In a small double-acting gripper this part pushes a steel yoke with up to 251 N at 8 bar and 60 °C, running in a hard-anodised aluminium bore of 20 mm at up to 0.25 m/s, to which a throttle in the cap holds it. From the yoke's end face, 10 mm square with 0.3 mm chamfers and a central hole 5 mm wide and 3.2 mm deep, it is 6 mm to the cap's landing face at the end of the stroke; that cap has a 16.8 mm recess, 1.3 mm deep, and a central boss, 7 mm across, that stands 3.5 mm toward the yoke. It carries a 20 × 14 × 2.25 mm lip seal and a 12 × 8 × 2 mm ring magnet for a switch. At the inner end of travel the bore wall is cut open for the first 1 mm from the yoke, and the seal must stay clear of it. The depot must be able to draw the part out through the bore; 800 a year.

Acetal can run directly on the anodised bore and land on the cap without a bumper, so it is turned from bar in one piece. The load is light for it: 251 N on the yoke's end face is about 4 MPa.

From the yoke outward come a 2 mm land, a 2.5 mm seal groove and a 1.5 mm rim, which fill the 6 mm. The land guides the piston and keeps the seal 1 mm past the opening in the bore. At 19.8 mm it still runs free at 60 °C, when it has grown about 0.07 mm more than the bore. The 16.4 mm rim retains the seal and enters the cap's recess.

The magnet presses into a pocket 2.2 mm deep, so it sits below the landing face. Inside it, an 8 mm hollow 3.7 mm deep clears the boss by 0.2 mm. A 5.05 mm peg presses into the yoke, and an M3 thread in the hollow's floor takes a screw to pull the piston out.

The model, in FreeCAD:

```python
"""Piston. Peg, guide land, seal groove and rim; its outer face holds the magnet and is hollow for the cap's boss."""

import FreeCAD as App
import Part
from FreeCAD import Vector

MOUTH = 0.3  # lead-in chamfer of bores, pockets and spigots
CAP_FLOOR = 4.7  # the piston's rim dips into the cap and stops on this floor
CAP_BOSS_L = 8.2  # like the floor, from the cap's outer face
PISTON_D = 19.8  # the acetal land is the guide band, and still runs free in the anodised bore at 80 C
PISTON_LAND = 2
PISTON_RIM_D = 16.4  # keeps the seal in its groove
PISTON_RIM_L = 1.5
SEAL_ID = 14  # pneumatic piston lip seal 20 x 14 x 2.25
SEAL_GROOVE_W = 2.5
PISTON_L = PISTON_LAND + SEAL_GROOVE_W + PISTON_RIM_L
PISTON_RECESS_L = CAP_BOSS_L - CAP_FLOOR + 0.2  # clears the cap's boss
PEG_D = 5
PEG_L = 3
PEG_PRESS = 0.05
PULLER_D = 3  # M3, for a screw that draws the piston out when its seal is changed
PULLER_PITCH = 0.5
PULLER_TAP_L = 3
PULLER_DRILL_L = 3.8
MAGNET_D = 12
MAGNET_BORE = 8
MAGNET_POCKET_L = 2.2
MAGNET_PRESS = 0.12  # the acetal grips over the magnet's whole tolerance


peg, land, groove, rim = (PEG_D + PEG_PRESS) / 2, PISTON_D / 2, SEAL_ID / 2, PISTON_RIM_D / 2
pocket, recess = (MAGNET_D - MAGNET_PRESS) / 2, MAGNET_BORE / 2
under_rim, seat, floor = PISTON_L - PISTON_RIM_L, PISTON_L - MAGNET_POCKET_L, PISTON_L - PISTON_RECESS_L

section = [
    (0, -PEG_L), (peg - MOUTH, -PEG_L), (peg, -PEG_L + MOUTH), (peg, 0),
    (land - MOUTH, 0), (land, MOUTH), (land, PISTON_LAND),
    (groove, PISTON_LAND), (groove, under_rim), (rim, under_rim),
    (rim, PISTON_L - MOUTH), (rim - MOUTH, PISTON_L),
    (pocket + MOUTH, PISTON_L), (pocket, PISTON_L - MOUTH), (pocket, seat),
    (recess, seat), (recess, floor), (0, floor),
]
profile = Part.makePolygon([Vector(x, 0, z) for x, z in section + section[:1]])
piston = Part.Face(profile).revolve(Vector(0, 0, 0), Vector(0, 0, 1), 360)

drill = Part.makeCylinder((PULLER_D - PULLER_PITCH) / 2, PULLER_DRILL_L, Vector(0, 0, floor - PULLER_DRILL_L))
tap = Part.makeCylinder(PULLER_D / 2, PULLER_TAP_L, Vector(0, 0, floor - PULLER_TAP_L))
piston = piston.cut(drill).cut(tap)

result = piston
Part.show(result)
```
